- Holds a small magnet on the tail of a motor shaft, in front of an angle sensor.
- Shaft tail: 7.98 mm diameter, with a flat 0.5 mm deep over its last 8 mm. All stations are from its tip.
- Magnet: 6 mm diameter, 2.5 mm thick, magnetised across its diameter. Its outer face belongs 3.5 mm beyond the tip, which is 2.5 mm from the sensor's board.
- The encoder's carrier is slid over the hub afterwards, through a 15.85 mm hole.
- 3000 rpm both ways, with quick reversals; the angle must never slip, since the motor's commutation is stored against it.
- About 100 °C, dry and closed in.
- 20,000 are needed a year.

A steel holder would draw the magnet's field away from the sensor, so the hub is brass. C360 turns quickly, and bore and magnet pocket come from one bar on one axis.

It is 15 mm across, just under the carrier's hole, and 13.5 mm long. The bore is 8 mm, with 0.02 mm of play, and 10 mm deep. The shaft's tip meets a 1 mm web there, which sets the magnet's face at 3.5 mm without a gauge. The pocket on the other side is 6.05 mm wide and 2.5 mm deep, so the glued magnet lies flush. A 4 mm hole joins the two, so no air is trapped behind the magnet.

An M3 cross thread, 6 mm from the open end, brings a set screw onto the shaft's flat. The flat carries the reversals, and the wall of 3.5 mm holds a 4 mm screw flush with the outside. The screw goes in with medium thread locker, or the reversals could work it loose.

The part in build123d (millimetres):

```python
"""Encoder hub. z runs from the bore's open end toward the magnet; the shaft's tip stands at z = 10."""

from build123d import *

M3 = 3
LEAD_IN = 0.3
TAIL_D = 8
HUB_D, HUB_L, HUB_BORE_L, HUB_VENT_D, SET_SCREW_AT = 15, 13.5, 10, 4, 6
TARGET_D, TARGET_T, GLUE_GAP = 6, 2.5, 0.05


def outline(corners, plane=Plane.XY):
    """A face through corners (x, y), or (x, y, radius) where they are rounded."""
    turning = sum(a[0] * b[1] - a[1] * b[0] for a, b in zip(corners, corners[1:] + corners[:1]))
    with BuildSketch(mode=Mode.PRIVATE) as sketch:
        Polygon(*[c[:2] for c in corners[::1 if turning > 0 else -1]], align=None)
        for x, y, radius in (c for c in corners if len(c) > 2):
            fillet(sketch.vertices().sort_by_distance((x, y, 0))[0], radius)
    return plane * sketch.sketch.face()


def half_section(corners):
    """The section (r, z) of a round piece."""
    return outline(corners, Plane.XZ)


r, bore, vent, pocket = HUB_D / 2, TAIL_D / 2, HUB_VENT_D / 2, (TARGET_D + GLUE_GAP) / 2
with BuildPart() as hub:
    revolve(half_section([(bore + LEAD_IN, 0), (r - LEAD_IN, 0), (r, LEAD_IN), (r, HUB_L - LEAD_IN), (r - LEAD_IN, HUB_L), (pocket + LEAD_IN, HUB_L),
                          (pocket, HUB_L - LEAD_IN), (pocket, HUB_L - TARGET_T), (vent, HUB_L - TARGET_T), (vent, HUB_BORE_L), (bore, HUB_BORE_L),
                          (bore, LEAD_IN)]), Axis.Z)
    with Locations(Plane((r, 0, SET_SCREW_AT), z_dir=(1, 0, 0))):
        Hole(M3 / 2, r)

result = hub.part
```
